A printed nylon bracket is screwed to the flange of a robot's wrist shaft. Something must spread the clamping force where the screws press on the nylon.
- Four M4 x 20 cap screws with 7 mm heads stand on a 28 mm circle round the wrist's axis, at 45 degrees to the bracket's level line.
- The bracket is 14 mm thick. Each screw runs through a steel tube in it, 7 mm outside and flush with both faces.
- The shaft's flange behind is tapped right through and is 5 mm thick.
- Two dowels carry the torque, so this part sees only the screws' pull.
- The bracket's face is flat and free within 50 mm diameter round the axis.
- Used outdoors in dew, with the face exposed.
- Quantity: 10 a year.

A 7 mm screw head is no larger than the steel tube under it, so on its own it would clamp the tube and leave the nylon free to lift. A single plate under all four heads reaches past the tubes and holds the bracket's face down.

It is a disc of 39 mm, which leaves 5.5 mm outside the screw circle and over 3 mm of metal beyond each hole. The four holes are 4.5 mm, because the dowels do the locating.

Thickness is a trade with thread length. The 20 mm screw passes 14 mm of bracket, and 2 mm of plate leaves 4 mm of thread in the 5 mm flange. A 3 mm plate would leave only 3. Stainless 304 is stiff enough at 2 mm and needs no coating in the dew. The disc is laser-cut flat, without bends or threads.

CAD program (build123d, mm):

```python
"""Wrist clamp plate."""

import math
from functools import cache
from build123d import *

CLEAR = {3: 3.4, 4: 4.5, 5: 5.5, 6: 6.6, 8: 9}
WRIST_PCD = 28
CLAMP_T, CLAMP_RIM = 2, 5.5  # the steel plate spreads the screws' load on the printed bracket
Z = Vector(0, 0, 1)
CUT = Mode.SUBTRACT


def polar(radius, angle):
    return radius * math.cos(math.radians(angle)), radius * math.sin(math.radians(angle))


def circle_of(pcd, count=4, first=45, centre=(0, 0)):
    """Points on a pitch circle."""
    return [tuple(c + v for c, v in zip(centre, polar(pcd / 2, first + 360 * k / count))) for k in range(count)]


def frame(origin, z=Z, x=None):
    return Location(Plane(origin, x_dir=x, z_dir=z))


def rod(d, start, way, length, mode=Mode.ADD, end_d=None):
    with Locations(frame(start, way)):
        if end_d is None:
            Cylinder(d / 2, length, align=(Align.CENTER, Align.CENTER, Align.MIN), mode=mode)
        else:
            Cone(d / 2, end_d / 2, length, align=(Align.CENTER, Align.CENTER, Align.MIN), mode=mode)


def pierce(points, d, start, end, plane=Plane.XY, mode=CUT):
    """Round holes (or bosses) at points of a plane."""
    with BuildSketch(plane.offset(start)) as rounds:
        with Locations(*points):
            Circle(d / 2)
    extrude(rounds.sketch, end - start, dir=plane.z_dir, mode=mode)


def clamp_plate(pcd, thread):
    with BuildPart() as part:
        rod(pcd + 2 * CLAMP_RIM, (0, 0, 0), Z, CLAMP_T)
        pierce(circle_of(pcd), CLEAR[thread], 0, CLAMP_T)
    return part.part


@cache
def make_wrist_clamp_plate():
    return clamp_plate(WRIST_PCD, 4)


result = make_wrist_clamp_plate()
```
